A two-legged hollow mast on a hospital vehicle holds a navigation scanner above the cart. Cables run inside its legs. Each leg needs an outer wall, which also carries two marker lamps.

Datum: the line where the wall's outer face meets the cabinet's top; distances run up along the wall.
- The leg leans inward by 12°. The mast is 672 mm high.
- The wall fits between a front and a rear sheet. The space between them narrows evenly from 116 mm at the foot to 72 mm at the top.
- Lamps are centred 437 and 563 mm up. Each has two M4 screws, 68 mm apart along the wall, and a lead in the middle whose grommet needs a 10 mm hole.
- The leg's inside can't be reached once the mast is closed.
- Scanner and mast top weigh about 5 kg; stops reach 3.5 m/s² when the vehicle is empty.
- Wiped daily. Two per vehicle, 120 a year.

Since nobody can hold a nut inside a closed leg, the wall itself must take the lamp screws. That sets its thickness: 4 mm of 304 stainless gives an M4 thread one diameter long. The load on the mast is only about 18 N in a stop and decides nothing.

The wall is a flat, laser-cut taper, 116 mm wide at the foot and 72 at the top. It ends 672 / cos 12° = 687 mm up the leg. It is welded between the front and rear sheets, and the seams are dressed.

Its lower edge is cut square. On a leg leaning 12°, the inner corner of a 4 mm wall lies 0.83 mm lower than the outer one. The wall therefore starts 0.9 mm up, and the corner stays clear of the cabinet's top without a bevel.

Four M4 threads and two 10 mm holes serve the lamps. The plate is symmetrical, so one shape fits both legs. It is powder coated with the mast.

The model, in OpenSCAD:

```openscad
// Mast outer wall. The outer wall of a leg, which carries two lamps. Its outer face lies on z = 0.

$fn = 96;

SKIN_T = 2;
CABINET_TOP = 1072;
MAST_TOP = 1744;
MAST_LEAN = 12;
MAST_H = MAST_TOP - CABINET_TOP;
MAST_DEPTH = [120, 76];
OUTER_T = 4;
LAMP_UP = [563, 437];  // amber above red, along the leg
LAMP_PITCH = 68;
LAMP_HOLE = 10;
LAMP_BOLT_HOLE = 4;
eps = 0.1;

low = MAST_DEPTH[0] / 2 - SKIN_T;
high = MAST_DEPTH[1] / 2 - SKIN_T;
length = MAST_H / cos(MAST_LEAN);

LAMP_BOLTS = [for (up = LAMP_UP, side = [-1, 1]) [0, up + side * LAMP_PITCH / 2]];

// Holes at (x, y), right through the wall.
module holes(d, spots) {
    for (spot = spots)
        translate([spot[0], spot[1], -OUTER_T - eps])
            cylinder(d = d, h = OUTER_T + 2 * eps);
}

difference() {
    translate([0, 0, -OUTER_T])
        linear_extrude(height = OUTER_T)
            polygon([[-low, 0.9], [low, 0.9], [high, length], [-high, length]]);
    holes(LAMP_BOLT_HOLE, LAMP_BOLTS);
    holes(LAMP_HOLE, [for (up = LAMP_UP) [0, up]]);
}
```
